Hollow shaft that links motor, gear input and brake in a robot joint. Distances run backward from its front end.
- 0 to 7.5 mm: gear input, bore 14 mm with a flat 6.52 mm from the axis, bonded.
- 9 to 14 mm and 39 to 44 mm: ball bearings 15 × 24 × 5. The front one places the shaft; the rear one is preloaded forward.
- 17.5 to 35.5 mm: magnet rotor, bore 33 mm, bonded, put on from behind.
- 46 to 57.5 mm: brake hub, with the same bore and flat as the gear input; it must slide off backward.
- 57.5 to 61.5 mm: encoder ring, bore 14 mm, held by a set screw.
- A 9 mm tube passes through and turns separately. A bush 11 mm outside and 6 mm long steadies it at the shaft's rear end.
- 3,000 rpm; 1 N m from the brake.
- Make 20 a year.

Everything on this shaft must run true at 3,000 rpm, so it is turned from bar, the second end in a collet. 303 stainless cuts cleanly and needs no coating.

The diameters step down from the middle, so each piece slides on from its own end: 32.95 mm under the rotor, 15.01 mm under the bearings, 13.95 mm at both ends. The 0.05 mm at rotor and gear input is the glue line. A 36 mm collar stops the rotor, and 17.5 mm shoulders stop the bearings.

The 10.5 mm bore clears the inner tube by 0.75 mm all round and opens to 10.98 mm at the rear, where the bush is pressed in. Flats 6.5 mm from the axis drive gear input and brake hub. They leave 1.25 mm of wall, and about 1 mm over the bush; 1 N m causes only a few MPa in the plain ends.

CAD program (FreeCAD, mm):

```python
"""Large rotor shaft. It lies along Z with its front end at z = -42; backward is -Z."""

import FreeCAD as App
import Part
from FreeCAD import Vector

PRESS = 0.02
BOND = 0.05
FLANGE_THICK = 7
SHAFT_D = 14
SHAFT_BORE = 10.5
BEARING_6802 = (15, 24, 5)
SHIELD_THICK = 6.5
REAR_WALL = 7
BRAKE_THICK = 11
MOTOR_RING_HUB = (-0.5, -4.5)
TUBE_BUSH_D, TUBE_BUSH_LONG = 11, 6
SHAFT_FLAT = 6.5

race_wide = 10
spline_wide = 7.5
cup_long = 21.5
stack, winding, rotor_bore = 14, 4.5, 33

# the places along the axis that follow from the parts
race_back = -FLANGE_THICK - race_wide
cup_face = race_back - 3.5
spline_seat = cup_face - cup_long
spline_back = spline_seat - spline_wide
stack_front = spline_back - 7.5 - winding
stack_back = stack_front - stack
wall = stack_back - winding - 1
rear = wall - REAR_WALL
brake_back = rear - BRAKE_THICK


def half_section(*outline):
    """The face of a turned piece from its corners (diameter, z) or (diameter, z, chamfer)."""
    given, points = [Vector(p[0] / 2, 0, p[1]) for p in outline], []
    for k, corner in enumerate(outline):
        if len(corner) > 2:
            for n in (given[k - 1], given[(k + 1) % len(given)]):
                points.append(given[k] + (n - given[k]).normalize() * corner[2])
        else:
            points.append(given[k])
    return Part.Face(Part.makePolygon(points + points[:1]))


seat, journal, hub, collar = SHAFT_D - BOND, BEARING_6802[0] + PRESS / 2, rotor_bore - BOND, 17.5
front, back, end = stack_front + 2, stack_back - 2, brake_back + MOTOR_RING_HUB[1]

profile = half_section(
    (SHAFT_BORE, spline_seat), (seat, spline_seat, 0.4), (seat, spline_back),
    (journal, spline_back, 0.2), (journal, spline_back - SHIELD_THICK),
    (collar, spline_back - SHIELD_THICK), (collar, front + 1.5),
    (hub + 3, front + 1.5), (hub + 3, front), (hub, front),
    (hub, back, 0.3), (collar, back), (collar, wall),
    (journal, wall), (journal, rear, 0.2), (seat, rear),
    (seat, end, 0.3), (SHAFT_BORE, end))
shaft = profile.revolve(Vector(0, 0, 0), Vector(0, 0, 1), 360)

shaft = shaft.cut(Part.makeCylinder((TUBE_BUSH_D - PRESS) / 2, TUBE_BUSH_LONG, Vector(0, 0, end)))
for top, bottom in ((spline_seat, spline_back), (rear, end)):
    flat = Part.makeBox(SHAFT_D - SHAFT_FLAT, SHAFT_D, top - bottom, Vector(SHAFT_FLAT, -SHAFT_D / 2, bottom))
    shaft = shaft.cut(flat)

result = shaft.removeSplitter()
Part.show(result)
```
